Six equal sprockets guide and drive the two tracks of a small robot, so 72 are needed a year. The chain is ISO 606 no. 081: pitch 12.7 mm, rollers 7.75 mm, 3.3 mm between its inner plates.

The four lower axles stand 50.1 mm above the floor and the two upper ones 110 mm, and the track's tread lies 13.5 mm outside the line of the chain's pins. Between the chain's plates, the space is free up to 7 mm outside that line.

Each sprocket sits against a hub shoulder on a pilot of 19.96 mm, and four M4 screws hold it on a 30 mm circle. The driven ones take up to 4.5 N m, in both directions. The chain can arrive slightly to one side after a turn on the spot, and there is grit in it.

The height of the lower axles fixes the tooth count: 50.1 − 13.5 = 36.6 mm of pitch radius, which is 18 teeth at 12.7 mm.

A flat plate is enough, as the hub does the locating. I cut it by laser from 3 mm C45, which leaves 0.3 mm of side play between the chain's plates. At peak torque the chain pulls with 4.5 / 0.0366 = 123 N. On one roller's seat that is 123 / (7.75 × 3) = 5 MPa, so the thickness follows from the chain and not from strength.

The teeth have the ISO 606 form with an outside diameter of 78 mm, 2.4 mm above the pitch line. Their tips are chamfered 0.9 mm on both faces, so a chain arriving off-centre is led on.

The bore is machined to 20 mm after cutting, since it centres the wheel. A 0.5 mm chamfer on its inboard edge lets the plate seat flat on the hub's shoulder. Four 4.5 mm holes take the screws.

The model, in build123d:

```python
"""Sprocket."""

import math
from build123d import *

CLEARANCE = {3: 3.4, 4: 4.5, 5: 5.5, 8: 8.5}
PITCH = 12.7
ROLLER_D = 7.75
TEETH, SPROCKET_T, SPROCKET_OD = 18, 3, 78
SPROCKET_BORE, SPROCKET_PCD, SPROCKET_SCREWS, TIP_CHAMFER = 20, 30, 4, 0.9
PITCH_R = PITCH / 2 / math.sin(math.pi / TEETH)
LEAD_IN = 0.5


def polar(radius, count, start=0):
    return [(radius * math.cos(math.radians(a)), radius * math.sin(math.radians(a))) for a in (start + 360 * k / count for k in range(count))]


def sprocket_sketch():
    """ISO 606 tooth form; a gap points along x."""
    seat, flank = 0.505 * ROLLER_D + 0.1, 0.12 * ROLLER_D * (TEETH + 2)
    spread = Vector(-1, 0).rotate(Axis.Z, -(60 - 45 / TEETH))
    root, centre = Vector(PITCH_R, 0) + spread * seat, Vector(PITCH_R, 0) + spread * (seat + flank)
    middle, tip = [centre + (root - centre).rotate(Axis.Z, a) for a in (10, 20)]
    flip = lambda p: (p.X, -p.Y)
    with BuildSketch() as gap:
        with BuildLine():
            ThreePointArc(root, (PITCH_R - seat, 0), flip(root))
            ThreePointArc(root, middle, tip)
            ThreePointArc(flip(root), flip(middle), flip(tip))
            Line(tip, flip(tip))
        make_face()
    with BuildSketch() as outline:
        Circle(SPROCKET_OD / 2)
        with PolarLocations(0, TEETH):
            add(gap.sketch, mode=Mode.SUBTRACT)
        Circle(SPROCKET_BORE / 2, mode=Mode.SUBTRACT)
        with Locations(*SPROCKET_POINTS):
            Circle(CLEARANCE[4] / 2, mode=Mode.SUBTRACT)
    return outline.sketch


SPROCKET_POINTS = polar(SPROCKET_PCD / 2, SPROCKET_SCREWS, 45)

r, c = SPROCKET_OD / 2, TIP_CHAMFER
with BuildPart() as sprocket:
    extrude(sprocket_sketch(), amount=SPROCKET_T)
    with BuildSketch(Plane.XZ):  # the tips' chamfers lead the chain on
        Polygon((r - c, 0), (r + 0.2, 0), (r + 0.2, c + 0.2), align=None)
        Polygon((r - c, SPROCKET_T), (r + 0.2, SPROCKET_T - c - 0.2), (r + 0.2, SPROCKET_T), align=None)
    revolve(axis=Axis.Z, mode=Mode.SUBTRACT)
    chamfer(sprocket.faces().sort_by(Axis.Z)[0].inner_wires().sort_by(SortBy.LENGTH)[-1].edges(), LEAD_IN)

result = sprocket.part
```
